The last gear of a compact, hand-carried drive turns the wheel shaft.

- Mating pinion: 14 teeth, module 0.8, 20 degrees, profile shift +0.3, teeth 10 mm long, shaft distance 33.6 mm.
- Ratio: 5 to 1.
- Shaft: 12.03 mm at the seat, with a 4 × 4 × 10 key standing 1.5 mm proud. The gear is pushed on from one end against a collar.
- Torque: 3.4 N m steady, 4.8 N m at peak, both directions, 160 rpm.
- Greased once, in a sealed housing.
- Mass matters, since the machine is carried.
- 400 a year.

Five to one on 14 teeth means 70 teeth. The pinion's +0.3 shift is answered by −0.3 here, which keeps the 33.6 mm distance.

At peak the tooth force is 4.8 N m / 28 mm = 171 N. On a face 9 mm wide, against so small a pinion, contact pressure is about 680 MPa. That is too much for soft steel over a long life, so the gear is hobbed from 16MnCr5, case-hardened and ground. The face is 1 mm shorter than the pinion's, so small errors in axial position do not lose contact. Each tooth is cut 0.06 mm thin for backlash.

The 12 mm bore is a press fit with a lead-in on the entering side, and the keyway backs it up when the drive reverses. Six 13 mm holes take out about 56 g. They leave 3.3 mm of rim under the teeth and 4 mm between neighbours, and the keyway points between two of them.

The model, in CadQuery:

```python
"""Output gear."""

import math
import cadquery as cq

LEAD_IN = 0.4


def polar(centre, radius, angle):
    return centre[0] + radius * math.cos(math.radians(angle)), centre[1] + radius * math.sin(math.radians(angle))


def ring_of(centre, radius, count, first=0):
    return [polar(centre, radius, first + 360 * k / count) for k in range(count)]


SECOND_MODULE = 0.8
OUTPUT_TEETH = 70
SHIFT = 0.3
BACKLASH = 0.06
OUTPUT_GEAR_W = 9
SHAFT_D = 12
GEAR_KEY = (4, 2.5, 1.8)
OUTPUT_HOLES = (ring_of((0, 0), 17, 6, 30), 13)


def teeth(module, count, shift=0.0):
    """An involute spur gear of 20 degrees, with a tooth on +x."""
    pitch, pressure = module * count / 2, math.radians(20)
    base, root, tip = pitch * math.cos(pressure), pitch - (1.25 - shift) * module, pitch + (1 + shift) * module

    def involute(r):
        a = math.acos(base / r)
        return math.tan(a) - a

    def half(r):
        thickness = module * (math.pi / 2 + 2 * shift * math.tan(pressure)) - BACKLASH
        return math.degrees(thickness / (2 * pitch) + involute(pitch) - involute(r))

    step = 360 / count
    outline = cq.Workplane("XY").moveTo(*polar((0, 0), root, -half(root)))
    for k in range(count):
        rise, fall = (
            [polar((0, 0), r, k * step + way * half(r)) for r in (root, (root + tip) / 2, tip)] for way in (-1, 1)
        )
        outline = (
            outline.threePointArc(rise[1], rise[2])
            .lineTo(*fall[2])
            .threePointArc(fall[1], fall[0])
        )
        if k < count - 1:
            outline = outline.lineTo(*polar((0, 0), root, (k + 1) * step - half(root)))
    return outline.close()


bore = cq.Workplane("XY").circle(SHAFT_D / 2).extrude(OUTPUT_GEAR_W)
lead_in = cq.Workplane(obj=cq.Solid.makeCone(SHAFT_D / 2 + LEAD_IN, SHAFT_D / 2, LEAD_IN))
keyway = cq.Workplane("XY").box(
    SHAFT_D / 2 + GEAR_KEY[2], GEAR_KEY[0], OUTPUT_GEAR_W, centered=(False, True, False)
)
holes = cq.Workplane("XY").pushPoints(OUTPUT_HOLES[0]).circle(OUTPUT_HOLES[1] / 2).extrude(OUTPUT_GEAR_W)

result = (
    teeth(SECOND_MODULE, OUTPUT_TEETH, -SHIFT)
    .extrude(OUTPUT_GEAR_W)
    .cut(bore)
    .cut(lead_in)
    .cut(keyway)
    .cut(holes)
)
```
